The customer's rabbit has one white fore foot, and the robot made after it must show the same. The foot hangs from the right side wall of a card box on wheels.

- The wall's lower edge is 40 mm above the floor. The foot fixes to its inner face, centred 60 mm ahead of the wall's middle.
- Room along the wall: from a corner fold 99 mm ahead of the middle to a motor 17 mm ahead.
- The box's floor panel, 43 to 46 mm up, is notched to suit the foot.
- When the robot brakes it rocks forward, and the wall drops 3.4 mm at this place. The foot must not touch the floor.
- Set down carelessly, the whole robot may rest on this foot: 10 N.
- One is needed a year; dry room.

White board, 1.5 mm thick, gives the colour right through, so nothing needs painting. The laser cuts the single piece in one outline.

The foot is 68 mm wide and so reaches from 94 to 26 mm ahead of the wall's middle, clear of both the corner fold and the motor. Its sides run straight for 12 mm below the wall, then one arc rounds the toe. The lowest point is 5 mm above the floor; after the 3.4 mm drop 1.6 mm remain.

Above the wall's edge the board goes on for 25 mm as a glue lap. That gives 68 × 25 = 1,700 mm², so 10 N loads the glue with only 0.006 MPa. The lap lies inside, so only the white toe shows.

The model, in CadQuery:

```python
"""White fore foot."""

import cadquery as cq

BOARD = 1.5  # thickness of the white board
WALL_BOTTOM = 40
FORE_FOOT = (68, 60, 5)
FOOT_STRAIGHT = 12
FOOT_LAP = 25  # the right fore foot is a patch of white board, glued so far up the wall's inside


def foot(foot, thickness, lap=0):
    """Hangs from Y = 0, and goes on above it by lap."""
    width, _, clearance = foot
    return (
        cq.Workplane("XY")
        .moveTo(-width / 2, -FOOT_STRAIGHT)
        .lineTo(-width / 2, lap)
        .lineTo(width / 2, lap)
        .lineTo(width / 2, -FOOT_STRAIGHT)
        .threePointArc((0, clearance - WALL_BOTTOM), (-width / 2, -FOOT_STRAIGHT))
        .close()
        .extrude(thickness)
    )


result = foot(FORE_FOOT, BOARD, FOOT_LAP)
```
